- The sliding lower half of an exoskeleton's shin, carrying the ankle.
- Datum: ankle pin axis; heights z are from the back of the upper channel.
- The channel's groove is 30.08 wide, from z 6 to 26, and runs from 50 to 284 below the knee.
- Knee to ankle must adjust from 345 to 515, in steps of 5 from 355 up. A 5 mm cross pin goes through the channel at 242 or 257 below the knee; two M8 clamp screws stand at 232 and 267.
- The ankle pin is 16 mm. The foot's hub turns on it, 26 mm across, from z 12.1 up.
- A spring housing is bolted on with two M8 screws, 24 and 42 above the pin.
- Loads: 110 Nm fore and aft, 128 Nm sideways.
- Make 60 a year.

The groove sets a 30 × 20 mm section. An 8.5 mm slot lets both clamp screws stay in while the length changes, and its ends stop the travel. Beside the slot, 128 Nm sideways on 1,433 mm³ is 89 MPa, and 110 Nm fore and aft adds 38. That makes 127 MPa before the pin holes, and walking repeats such loads, so the bar is 7075.

The cross holes are 10 mm apart, 18 of them. The channel's two pin positions differ by 15 mm, so changing between them halves the step to 5 mm from 355 up, without crowding the bar. The holes run through mid-thickness, where sideways bending causes no stress.

At the bottom the bar steps down to an eye 6 mm thick, ending at z 12, so the foot's hub fits over it with 0.1 mm to spare. The 16 mm pin hole is reamed. Above the step the full 20 mm gives the M8 screws their thread.

It is 310 mm long and milled from bar.

The model, in OpenSCAD:

```openscad
// Shank bar. Its lower end is stepped down to the eye that is the inner cheek of the ankle's fork.

$fn = 96;
eps = 0.01;

SHANK = 380;  // knee to ankle
SOLE_DROP = 75;  // ankle to sole
SHANK_RANGE = [420, 590];  // knee to sole
SHANK_TRAVEL = [for (v = SHANK_RANGE) v - SHANK - SOLE_DROP];
WEB_T = 6;
BAR_W = 30;
BAR_TOP = 26;
SLOT_W = 8.5;
TICK_PITCH = 10;
SHANK_CLAMPS = [232, 267];
INDEX_D = 5.1;
INDEX_Z = (WEB_T + BAR_TOP) / 2;
SHANK_INDEX = [242, 257];
SHANK_BAR_L = 295;
PIN_D = 16;
EYE_TOP = 12;
EYE_X = -14.5;
BLOCK_SCREWS = [[-24, 0], [-42, 0]];

half = BAR_W / 2;
corner_r = 3;

// A slot along x between the centres of its ends.
module slot(x0, x1, w, y = 0) {
    hull()
        for (x = [x0, x1])
            translate([x, y]) circle(d = w);
}

module holes(points, d, z0, z1) {
    for (p = points)
        translate([p[0], p[1], z0 - eps])
            cylinder(d = d, h = z1 - z0 + 2 * eps);
}

// The slot in a bar for two clamp screws; its ends stop the travel.
module clamp_slot(first, last, travel) {
    slot(first + travel[0] + (SLOT_W - 8) / 2, last + travel[1] - (SLOT_W - 8) / 2, SLOT_W);
}

// A row along a bar, on the line that sideways bending leaves unstressed.
module index_holes(first, last) {
    for (x = [first : TICK_PITCH : last])
        translate([x, 0, INDEX_Z])
            rotate([90, 0, 0])
                cylinder(d = INDEX_D, h = 2 * BAR_W, center = true);
}

module shank_bar_index() {
    index_holes(SHANK_INDEX[0] + SOLE_DROP - SHANK_RANGE[1],
                SHANK_INDEX[0] + SOLE_DROP - SHANK_RANGE[0]);
}

module bar_outline() {
    hull() {
        circle(r = half);
        for (side = [-1, 1])
            translate([-SHANK_BAR_L + corner_r, side * (half - corner_r)])
                circle(r = corner_r);
    }
}

difference() {
    translate([0, 0, WEB_T])
        linear_extrude(BAR_TOP - WEB_T) bar_outline();

    translate([EYE_X, -half - eps, EYE_TOP])
        cube([half - EYE_X + eps, BAR_W + 2 * eps, BAR_TOP - EYE_TOP + eps]);

    translate([0, 0, WEB_T - eps])
        linear_extrude(BAR_TOP - WEB_T + 2 * eps)
            clamp_slot(SHANK_CLAMPS[0] - SHANK, SHANK_CLAMPS[1] - SHANK,
                       [-SHANK_TRAVEL[1], -SHANK_TRAVEL[0]]);

    shank_bar_index();
    holes(BLOCK_SCREWS, 8, WEB_T, BAR_TOP);
    holes([[0, 0]], PIN_D, WEB_T, EYE_TOP);
}
```
